The end of a 12 kg robot arm needs its tool face, to ISO 9409-1-50-4-M6: four M6 on a 50 mm circle at 45°, a 31.5 mm recess, a 6 mm pin hole at 0° and a 63 mm rim. Users change grippers, so its threads see repeated use. Behind it is the last housing, 86 mm across, with a 62 mm bore and six M4 threads on a 71 mm circle, the first at 0°. That housing's face lies 16 mm behind the tool face. A clear ring 86 mm across is glued round that housing's end, and its open face needs covering. Six windows 12 mm wide, cut into the housing's face between the M4 threads, let light out through the ring. A round circuit board stands inside on three M3 posts, 25 mm from the axis at 70°, 180° and 290°. The wrist turns the tool with up to 54 N m. Dust must stay out (IP54). 800 a year.

The standard fixes the front and the housing fixes the back; what remains is to join them stiffly and tightly. I turn the flange from 7075-T6, because its M6 threads are used again and again, and drill it afterwards.

There is no hole through the middle. Behind the 6 mm deep recess, 12 mm of solid metal keeps dust out. The M6 threads are 11.5 mm deep and end blind. At 54 N m each screw carries 54 / 0.025 / 4 = 540 N.

Behind the 63 mm rim the body widens to 86 mm, flush with the housing. Six M4 heads sink into its step in 7.5 mm counterbores, which just clear the rim. A pilot 61.96 mm across and 2 mm high centres the flange in the housing, and the 86 mm shoulder covers the clear ring's open face. Laid dry on the ring, that shoulder would miss IP54, because behind the ring the windows lead straight inside. So when the flange is screwed on, the whole 12 mm wide shoulder, round the screw holes too, gets a thin film of clear neutral-cure silicone. It is the alkoxy kind, as oxime can crack the ring's polycarbonate. The M4 screws are tightened while the film is wet, so that it squeezes out and metal still bears on metal. The blind M3 holes for the board's posts lie between the M6 holes.

The model, in CadQuery:

```python
"""Tool flange."""

from math import cos, radians, sin
import cadquery as cq

SLIP = 0.04
LEAD_IN = 0.5
PITCH = {2: 0.4, 3: 0.5, 4: 0.7, 5: 0.8, 6: 1, 8: 1.25, 10: 1.5}
CLEARANCE = {2: 2.4, 3: 3.4, 4: 4.5, 5: 5.5, 6: 6.6, 8: 9, 10: 11}
WRIST_COLLAR = dict(d=86)
ISO_FLANGE = dict(d=63, high=5, circle=50, screw=6, recess=31.5, recess_depth=6, pin=6)  # ISO 9409-1-50-4-M6
LIGHT_FROM = 16
END_BORE = 62
END_CIRCLE, END_SCREWS = 71, 6
END_PILOT = 2
TOOL_POST_R = 25
TOOL_POST_ANGLES = (70, 180, 290)

TOOL_POSTS = [(TOOL_POST_R * cos(radians(angle)), TOOL_POST_R * sin(radians(angle))) for angle in TOOL_POST_ANGLES]


def tool_flange_section():
    """(radius, z) points of the half section."""
    high, recess_depth, top = ISO_FLANGE["high"], ISO_FLANGE["recess_depth"], LIGHT_FROM + END_PILOT
    recess_r, iso_r = ISO_FLANGE["recess"] / 2, ISO_FLANGE["d"] / 2
    collar_r, pilot_r = WRIST_COLLAR["d"] / 2, (END_BORE - SLIP) / 2
    return [
        (0, recess_depth),
        (recess_r, recess_depth),
        (recess_r, LEAD_IN),
        (recess_r + LEAD_IN, 0),
        (iso_r - LEAD_IN, 0),
        (iso_r, LEAD_IN),
        (iso_r, high),
        (collar_r - 1.5, high),
        (collar_r, high + 1.5),
        (collar_r, LIGHT_FROM),
        (pilot_r, LIGHT_FROM),  # the shoulder at LIGHT_FROM is bedded in alkoxy silicone
        (pilot_r, top - 0.3),
        (pilot_r - 0.3, top),
        (0, top),
    ]


flange = cq.Workplane("XZ").polyline(tool_flange_section()).close().revolve(360, (0, 0, 0), (0, 1, 0))

# Blind threads, drilled three pitches deeper
bottom = cq.Workplane("XY")
screw = ISO_FLANGE["screw"]
for d, depth in ((screw, 11.5), (screw - PITCH[screw], 11.5 + 3 * PITCH[screw])):
    flange = (
        flange.copyWorkplane(bottom)
        .polarArray(ISO_FLANGE["circle"] / 2, 45, 360, 4)
        .circle(d / 2)
        .cutBlind(depth)
    )

# Locating pin
flange = (
    flange.copyWorkplane(bottom)
    .pushPoints([(ISO_FLANGE["circle"] / 2, 0)])
    .circle(ISO_FLANGE["pin"] / 2)
    .cutBlind(8)
)

# End screws, with their heads sunk from below
underside = cq.Workplane(cq.Plane(origin=(0, 0, ISO_FLANGE["high"]), xDir=(1, 0, 0), normal=(0, 0, -1)))
flange = (
    flange.copyWorkplane(underside)
    .polarArray(END_CIRCLE / 2, 0, 360, END_SCREWS)
    .cboreHole(CLEARANCE[4], 2 * 3.75, 4.5)
)

# Tool post threads
top = cq.Workplane("XY", origin=(0, 0, LIGHT_FROM + END_PILOT))
for d, depth in ((3, 7), (3 - PITCH[3], 7 + 3 * PITCH[3])):
    flange = flange.copyWorkplane(top).pushPoints(TOOL_POSTS).circle(d / 2).cutBlind(-depth)

result = flange
```
